When a truck's 110 kg battery is rolled out sideways through its door, a stop plate must catch it after 300 mm. Design the bracket that backs this stop plate; sixty are needed a year. It stands on a steel bulkhead, and the stop plate, 9.5 mm thick, lies against its inner face under two M8 screws, 19 and 41 mm from the bulkhead. A lug on the battery pushes the stop plate outward with up to 2 kN, 38 mm from the bulkhead and 30 mm below the screws. The lug's top passes 21 mm below the screws' line. The battery's lifting handles pass 63 mm from the bulkhead and reach to 6 mm below that line. The fitter undoes the screws from the door side.

The lug presses the stop plate against this bracket, so the bracket takes the push, and the screws only stop the plate from tipping. At the bulkhead that is 2 kN × 38 mm = 76 N m. A section 32 mm high and 12.7 thick has 860 mm³, which gives 88 MPa. The push lies 30 mm below the middle, so it also twists the bracket, with about 45 MPa of shear. Together that is some 120 MPa, comfortable for S235.

The height is 16 mm either side of the screws, so the lug passes 5 mm underneath. The length is 56 mm, which covers both screws and stays 7 mm short of the battery's handles.

The two holes are 9 mm, plain clearance for M8. The threads are in the stop plate, so the screw heads face the door, where the fitter can reach them.

It is a rectangle cut from plate, drilled, and welded to the bulkhead by its short edge.

The model, in FreeCAD:

```python
"""Battery stop bracket. u runs forward from the bulkhead, v up from its screws"""

import FreeCAD as App
import Part
from FreeCAD import Vector


def grid(us, vs):
    return [(u, v) for u in us for v in vs]


T13 = 12.7
CLEAR = {3: 3.4, 4: 4.5, 5: 5.5, 6: 6.6, 8: 9, 10: 11, 12: 13.5, 16: 17.5, 20: 22}
BATTERY_STOP_W = 56
BATTERY_STOP_SCREWS = grid((19, 41), [0])  # from the bulkhead


def plate(u0, u1, v0, v1, t, *drillings):
    """A rectangular plate; each drilling is a diameter and its points."""
    piece = Part.makeBox(u1 - u0, v1 - v0, t, Vector(u0, v0, 0))
    for d, points in drillings:
        for u, v in points:
            piece = piece.cut(Part.makeCylinder(d / 2, t + 2, Vector(u, v, -1)))
    return piece


result = plate(0, BATTERY_STOP_W, -16, 16, T13, (CLEAR[8], BATTERY_STOP_SCREWS))
Part.show(result)
```
